On a washing robot's lance, one part closes the roll gearbox and holds the lance's fixed outer tube. A spindle turns through its middle.

Datum: the gearbox's front face and the spindle's axis.
- Gearbox bore 43 mm; four M4 threads on a 52 mm circle.
- Spindle bearing 32 × 9 mm, its inner end 17 mm behind the face. Water pushes it forward with 1,650 N.
- Shaft seal 18 × 28 × 7 mm, ahead of the bearing.
- A worm crosses 26 mm behind the face and 25 mm off the axis. Its thread tips reach 10.1 mm from its own axis.
- Lance tube: 30 mm outside, 2 mm wall. It must not turn or pull out, and brings 70 Nm of bending.

The jet and slurry reach it from outside. 100 a year.

Bearing, seal and tube must all share the spindle's axis, so this is one turned piece of aluminium 6061-T6, anodised.

Behind the face a spigot of 42.97 mm centres it in the gearbox. The bearing seats in its end against a shoulder with a 24 mm bore, which takes the 1,650 N. The seal's seat comes next, then a 30.1 mm socket, 40 mm deep, for the tube. The socket's wall is 4.45 mm and takes one M5 screw from the side, which enters the tube and locks it.

A 60 mm flange, 8 mm thick, has four 4.5 mm holes. Thrust puts 410 N on each screw. Bending adds up to about 790 N to the one furthest from the flange's edge, for 137 MPa in M4.

The spigot's square corner would lie 9.7 mm from the worm's axis, inside the 10.1 mm of its thread. A 2.5 mm chamfer moves the nearest metal to 10.8 mm and clears it by 0.7.

Left dry, the flange's joint would let water creep between the faces and through the spigot's 0.03 mm of play to the worm. So the flange's whole back, round the screw holes too, is coated with silicone flange sealant before it is screwed on. Whoever opens the gearbox cleans both faces and coats the flange afresh.

The part in CadQuery (millimetres):

```python
"""Lance socket."""

import cadquery as cq

SLIP = 0.03
TIGHT = 0.01
CLEAR = {3: 3.4, 4: 4.5, 5: 5.5, 6: 6.6, 8: 9, 10: 11, 12: 13.5}
ROLL_BOX = dict(room=43, y=(-26, 32), hub=9, screw=(4, 52), left=(15, 32, 9), seal=(18, 28, 7), seal_at=-5)
WORM_RELIEF = 2.5                          # a chamfer on the lance socket's spigot clears the tips of the worm's thread
LANCE_D = 30
SOCKET_SCREW = 28


def make_lance_socket():
    """The roll housing's cover, which holds the lance's tube. Silicone flange sealant on the flange's back, z = 0, keeps water from the worm."""
    box = ROLL_BOX
    z0, (screw, pcd), spigot = box["hub"] + box["y"][0], box["screw"], box["room"] - SLIP
    edge = 0.5
    flange_r, neck_r = (pcd + 8) / 2, 39 / 2
    seat_r, seat_z = (box["left"][1] - TIGHT) / 2, z0 + box["left"][2]
    seal_r, lance_r = box["seal"][1] / 2, (LANCE_D + 0.1) / 2

    socket = (
        cq.Workplane("XZ")
        .polyline([
            # outside, upwards
            (spigot / 2 - WORM_RELIEF, z0),
            (spigot / 2, z0 + WORM_RELIEF),
            (spigot / 2, 0),
            (flange_r, 0),
            (flange_r, 8),
            (neck_r, 8),
            (neck_r, 42 - edge),
            (neck_r - edge, 42),
            # inside, downwards
            (lance_r + edge, 42),
            (lance_r, 42 - edge),
            (lance_r, 2),
            (seal_r, 2),
            (seal_r, box["seal_at"]),
            (12, box["seal_at"]),
            (12, seat_z),
            (seat_r, seat_z),
            (seat_r, z0 + edge),
            (seat_r + edge, z0),
        ])
        .close()
        .revolve(360, (0, 0, 0), (0, 1, 0))
    )

    screws = (
        cq.Workplane("XY", origin=(0, 0, -1))
        .polarArray(pcd / 2, 45, 360, 4)
        .circle(CLEAR[screw] / 2)
        .extrude(8 + 1)
    )
    lance_screw = cq.Workplane("YZ", origin=(0, 0, SOCKET_SCREW)).circle(5 / 2).extrude(20)
    return socket.cut(screws).cut(lance_screw)


result = make_lance_socket()
```
